The front upper cover of a patrol robot continues the barrel shape of its neighbours, whose outer radius about the drive axle is 590 mm in the middle, 561 at 234 mm to each side and 548 from 243 mm outward. It fills the opening between the deck, which ends 211 mm ahead of the axle, the nose panel, which ends 118.5 mm above it, and side covers that begin 267 mm from the middle; the frame offers support at both sides, 29 and 72 degrees ahead of the top. Two sensors with 22 mm stems look out square to the surface, 182 mm to each side and 74.5 degrees ahead of the top, and 150 covers a year must stand rain, sun and knocks from hands.

A cover 528 mm wide would need a large injection tool, which 150 a year can hardly repay. I form it from ABS sheet over a raised tool instead, 4 mm thick, and trim it to leave seams of 1.5 mm to deck and nose panel. White paint keeps the sun off the ABS.

The cover is drawn off the tool toward the front. The least favourable place is the upper edge, 212.5 mm ahead of the axle, where the middle still leans by asin(212.5/590) = 21 degrees to that direction, and the steps beside the creases by about 12. Nothing locks on the tool.

The barrel shape also stiffens the sheet: it rises 29 mm between the two creases and curves the other way round as well. No ribs are formed in.

The two sensor holes are drilled after forming, square to the skin. The inside stays smooth, so that mounting blocks can be bonded where the frame offers support.

The model, in CadQuery:

```python
"""Hood."""

import math
import cadquery as cq

Z = cq.Vector(0, 0, 1)
SIDES = (1, -1)
FAR = 900  # beyond every piece
CROWN = None  # in place of a corner's radius: the point only pulls a smooth curve toward it
WALL = 4
DOME_R, CREASE_X, CREASE_R, STRIP_R = 590, 234, 561, 548
DOME_LINE = [(-320, 0, 0), (-320, STRIP_R, 0), (-243, STRIP_R, 7), (-CREASE_X, CREASE_R, 10), (0, 2 * DOME_R - CREASE_R, CROWN),
             (CREASE_X, CREASE_R, 10), (243, STRIP_R, 7), (320, STRIP_R, 0), (320, 0, 0)]
HOOD_X, HOOD_Z, SEAM = 264, 120, 1.5
DECK_FRONT = -211
SONAR_STEM = 22
HOOD_SONAR = (182, 74.5)


def polar(radius, angle):
    """(y, z) about the axle."""
    return radius * math.sin(math.radians(angle)), radius * math.cos(math.radians(angle))


def shifted(line, by):
    """An open line of (x, y, corner radius), moved to its right."""
    points, out = [cq.Vector(x, y) for x, y, _ in line], []
    runs = [(b - a).normalized() for a, b in zip(points, points[1:])]
    for point, (*_, radius), a, b in zip(points, line, [runs[0], *runs], [*runs, runs[-1]]):
        moved = point + (a + b).cross(Z) * (by / (1 + a.dot(b)))
        out.append((moved.x, moved.y, radius and radius + by * math.copysign(1, a.cross(b).z)))
    return out


def crease_round(crown_y, x, y, radius, fall):
    """Where the crease's round leaves the crown's parabola, and where it meets the slope below."""
    apex = (crown_y + y) / 2
    low, high = 0, x
    for _ in range(60):
        t = (low + high) / 2
        slope = (crown_y - y) * t / x**2
        size = math.hypot(slope, 1)
        top = apex - slope * t / 2
        cx, cy = t - radius * slope / size, top - radius / size
        if (x - cx) * math.sin(fall) + (y - cy) * math.cos(fall) > radius:
            low = t
        else:
            high = t
    return (t, top), (cx + radius * math.sin(fall), cy + radius * math.cos(fall))


def dome(inset=0):
    """The solid that the dome's line sweeps about x, made smaller all over by inset."""
    crown, crease, strip, rim, _ = shifted(DOME_LINE, inset)[4:]
    fall = math.atan2(crease[1] - strip[1], strip[0] - crease[0])
    (ax, ay), (bx, by) = crease_round(crown[1], *crease, fall)
    reach = strip[2] * math.tan(fall / 2)
    cx, cy = strip[0] - reach * math.cos(fall), strip[1] + reach * math.sin(fall)
    dx, dy = strip[0] + reach, strip[1]
    return (
        cq.Workplane("XY")
        .moveTo(-rim[0], 0)
        .lineTo(-rim[0], rim[1])
        .lineTo(-dx, dy)
        .tangentArcPoint((-cx, cy), relative=False)
        .lineTo(-bx, by)
        .tangentArcPoint((-ax, ay), relative=False)
        .bezier([(0, crown[1] + crease[1] - ay), (ax, ay)], includeCurrent=True)
        .tangentArcPoint((bx, by), relative=False)
        .lineTo(cx, cy)
        .tangentArcPoint((dx, dy), relative=False)
        .lineTo(rim[0], rim[1])
        .lineTo(rim[0], 0)
        .close()
        .revolve(360, (0, 0, 0), (1, 0, 0))
    )


def on_dome(x, angle):
    """The plane that touches the dome's crown, facing outward."""
    rise = DOME_R - CREASE_R
    radius = DOME_R - rise * (x / CREASE_X) ** 2
    lean = 2 * rise * x / CREASE_X**2
    return cq.Plane(origin=(x, *polar(radius, angle)), normal=(lean, *polar(1, angle)))


hood = (
    cq.Workplane("XY")
    .box(2 * HOOD_X, FAR + DECK_FRONT - SEAM, FAR - HOOD_Z, centered=(True, False, False))
    .translate((0, -FAR, HOOD_Z))
    .intersect(dome())
    .cut(dome(WALL))
)

for s in SIDES:
    stem = (
        cq.Workplane(on_dome(s * HOOD_SONAR[0], -HOOD_SONAR[1]))
        .workplane(offset=5)
        .circle(SONAR_STEM / 2)
        .extrude(-(10 + WALL))
    )
    hood = hood.cut(stem)

result = hood
```
